- Output shaft of a mini servo: takes torque from the last pinion, turns the arm and the position sensor.
- Datum: its lower end, z up.
- Plastic bore Ø3.2, up to z 2.9. Ball bearing 4 × 7 × 2, underside z 12.6, fitted from above.
- Pinion: 12 teeth, module 0.3, 20°, shifted out 0.4 module, 7.05 mm away, teeth free from z 9.2 to 11.8; ratio 35:12. On its axis a Ø10.45 wheel turns at z 7.7 to 9.2.
- Room round the teeth: Ø11.2.
- Arm: A15T spline, 15 teeth, Ø3.9, z 15.8 to 18.8, held by an M2 screw reaching 3.9 mm in.
- Sensor blade Ø1.5, 1.0 across flats, split and springy, reaches z 4.0; no lost motion.
- Case stops at ±105° from neutral, beyond radius 3.8, z 11.8 to 12.9; travel ±90°.
- 0.27 N m at stall, 36 N sideways at the arm. 30,000 a year.

Teeth, spline, stop tab and a flatted socket on one shaft would take many cutting set-ups. Metal injection moulding forms them together; then the thread is tapped, the teeth case-hardened and both journals ground. The steel is 16MnCr5, since 0.27 N m / 5.25 mm puts 51 N on a tooth, about 280 MPa over the 2 mm face.

The shaft steps down toward the arm so that the bearing can pass: a 4.8 mm shoulder, a 4.005 mm seat, a 3.95 mm neck, then the spline. Below the wheel the stem starts at 3.3 mm. It can't be much thicker, as it passes the neighbouring wheel's tips with 0.12 mm to spare. The lower journal is 3.1 mm.

The tab spans 30°, so it meets stops at ±105° after 90° of travel. The socket tapers from 1.25 mm across flats to 0.9 at the blade's tip. That pinches the split blade and takes out its play. A funnel at the mouth turns the blade into line.

The model, in build123d:

```python
"""Output gear. stock: left on both journals for grinding."""

from math import acos, cos, degrees, radians, sin, tan
from build123d import *

SEAM_Z = 17.5  # main seam, and top of the gear deck
DRAFT = 0.5
LEAD_IN = 0.3
GAP = 0.4
MODULE = 0.3
PRESSURE_ANGLE = 20
OUTPUT_TEETH = 35
THIRD_SHIFT = 0.4
OUTPUT_TIP = MODULE * (OUTPUT_TEETH + 2 - 2 * THIRD_SHIFT)
THIRD_WHEEL_T = 1.5
OUTPUT_WHEEL_T = 2
SMALL_PINION_L = 4.6
STUB_PROUD = 0.2  # the mating pinion stands out this far under the wheel on its own axis, as a thrust face
WHEEL_CHAMFER = 0.15
FIRST_Z = SEAM_Z
THIRD_Z = FIRST_Z + SMALL_PINION_L
BEARING_BORE = 4
BEARING_W = 2
BEARING_Z, OUTPUT_Z = 27.2, 14.6
OUTPUT_WHEEL_Z = THIRD_Z + STUB_PROUD + THIRD_WHEEL_T + GAP
JOURNAL_D, JOURNAL_L, STEM_D, SHOULDER_D = 3.1, 3, 3.3, 4.8
BEARING_SEAT = BEARING_BORE + 0.005
SPLINE_TEETH, SPLINE_D, SPLINE_ROOT, SPLINE_L = 15, 3.9, 3.35, 3  # the A15T micro servo spline
NECK_D = 3.95
TAB_IN = 3.8
TAB_OUT = 5.2
TAB_H = 1
TAB_ANGLE = 15
TAP_DRILL, DRILL_DEPTH, TAP_DEPTH = 1.6, 5.4, 4.6  # M2
HORN_Z = 30.4
HORN_ANGLE = -3
HORN_SCREW_D = 2
POT_FLATS = 1
SOCKET_D, SOCKET_FLATS, SOCKET_DEPTH, SOCKET_TAPER = 1.9, 1.25, 4.4, 2.5  # springs in the blade's tips, and lets it float lengthwise
SOCKET_MOUTH = 2.2  # funnel that turns the blade into line
FOOT = (Align.CENTER, Align.CENTER, Align.MIN)
HANG = (Align.CENTER, Align.CENTER, Align.MAX)


def lean(height):
    """What the draft takes off a side over that height."""
    return height * tan(radians(DRAFT))


def polar(r, angle):
    return r * cos(radians(angle)), r * sin(radians(angle))


def up(z):
    return Plane.XY.offset(z)


def gear_outline(teeth, shift, outside, z=0, backlash=0, angle=0):
    """Involute spur teeth, one of them at angle from +x."""
    pitch, tip = MODULE * teeth / 2, outside / 2
    root, base = pitch - MODULE * (1.25 - shift), pitch * cos(radians(PRESSURE_ANGLE))
    thickness = MODULE * (radians(90) + 2 * shift * tan(radians(PRESSURE_ANGLE))) - backlash

    def involute(r):
        return tan(acos(base / r)) - acos(base / r)

    def half(r):
        return degrees(thickness / (2 * pitch) + involute(pitch) - involute(r))

    start, step = max(root, base), 360 / teeth
    flank = [(r, half(r)) for r in (start, (start + tip) / 2, tip)]
    with BuildLine() as tooth:
        for side in (-1, 1):
            ThreePointArc(*[polar(r, side * a) for r, a in flank])
            if root < base:
                Line(polar(root, side * half(base)), polar(base, side * half(base)))
        CenterArc((0, 0), tip, -half(tip), 2 * half(tip))
        CenterArc((0, 0), root, half(start), step - 2 * half(start))
    with BuildSketch(up(z)) as outline:
        make_face([edge.rotate(Axis.Z, angle + k * step) for k in range(teeth) for edge in tooth.edges()])
    return outline.sketch


def spline_outline(z, angle=0, grip=0):
    step = 360 / SPLINE_TEETH
    tooth = [(SPLINE_ROOT, -0.38), (SPLINE_D, -0.12), (SPLINE_D, 0.12), (SPLINE_ROOT, 0.38)]
    with BuildSketch(up(z)) as outline:
        Polygon(*[polar(d / 2 - grip, angle + (k + share) * step) for k in range(SPLINE_TEETH) for d, share in tooth], align=None)
    return outline.sketch


def two_flats(z, d, across):
    """Section of the potentiometer's shaft and of its socket."""
    with BuildSketch(up(z)) as blade:
        Circle(d / 2)
        Rectangle(2 * d, across, mode=Mode.INTERSECT)
    return blade.sketch


def tooth_lead_in(outside, z, way):
    """The ring that chamfers the teeth's ends at z; way is 1 at their lower end and -1 at their upper."""
    with BuildPart() as ring:
        with BuildSketch(Plane.XZ):
            with BuildLine():
                tip = outside / 2
                Polyline((tip - WHEEL_CHAMFER, z), (tip + WHEEL_CHAMFER, z), (tip + WHEEL_CHAMFER, z + 2 * way * WHEEL_CHAMFER), close=True)
            make_face()
        revolve(axis=Axis.Z)
    return ring.part


WHEEL_UP = OUTPUT_WHEEL_Z - OUTPUT_Z  # heights on the output gear, from its lower end
SEAT_UP = BEARING_Z - OUTPUT_Z
SPLINE_UP = HORN_Z - OUTPUT_Z
OUTPUT_L = SPLINE_UP + SPLINE_L
stock = 0
tapped = True

with BuildPart() as gear:
    extrude(gear_outline(OUTPUT_TEETH, -THIRD_SHIFT, OUTPUT_TIP, WHEEL_UP), OUTPUT_WHEEL_T)
    add(tooth_lead_in(OUTPUT_TIP, WHEEL_UP, 1), mode=Mode.SUBTRACT)
    # lower journal, stem, bearing shoulder and seat
    Cylinder(JOURNAL_D / 2 + stock, JOURNAL_L, align=FOOT)
    with Locations((0, 0, JOURNAL_L)):
        Cone(STEM_D / 2, STEM_D / 2 + lean(WHEEL_UP - JOURNAL_L), WHEEL_UP - JOURNAL_L, align=FOOT)
    with Locations((0, 0, SEAT_UP)):
        Cylinder(SHOULDER_D / 2, SEAT_UP - WHEEL_UP, align=HANG)
        Cylinder(BEARING_SEAT / 2 + stock, BEARING_W + LEAD_IN, align=FOOT)
        Cylinder(NECK_D / 2, SPLINE_UP - SEAT_UP, align=FOOT)
    extrude(spline_outline(SPLINE_UP, HORN_ANGLE), SPLINE_L)
    # stop tab
    with BuildSketch(Plane.XZ.rotated((0, 0, -TAB_ANGLE))):
        with Locations((TAB_IN, WHEEL_UP + OUTPUT_WHEEL_T)):
            Rectangle(TAB_OUT - TAB_IN, TAB_H, align=(Align.MIN, Align.MIN))
    revolve(axis=Axis.Z, revolution_arc=2 * TAB_ANGLE)
    # socket for the potentiometer, thread for the horn screw
    extrude(two_flats(0, SOCKET_D, SOCKET_FLATS), SOCKET_DEPTH, taper=SOCKET_TAPER, mode=Mode.SUBTRACT)
    Cone(SOCKET_MOUTH / 2, POT_FLATS / 2, (SOCKET_MOUTH - POT_FLATS) / 2, align=FOOT, mode=Mode.SUBTRACT)
    if tapped:
        with Locations((0, 0, OUTPUT_L)):
            Hole(TAP_DRILL / 2, DRILL_DEPTH)
            Hole(HORN_SCREW_D / 2, TAP_DEPTH)

result = gear.part
```
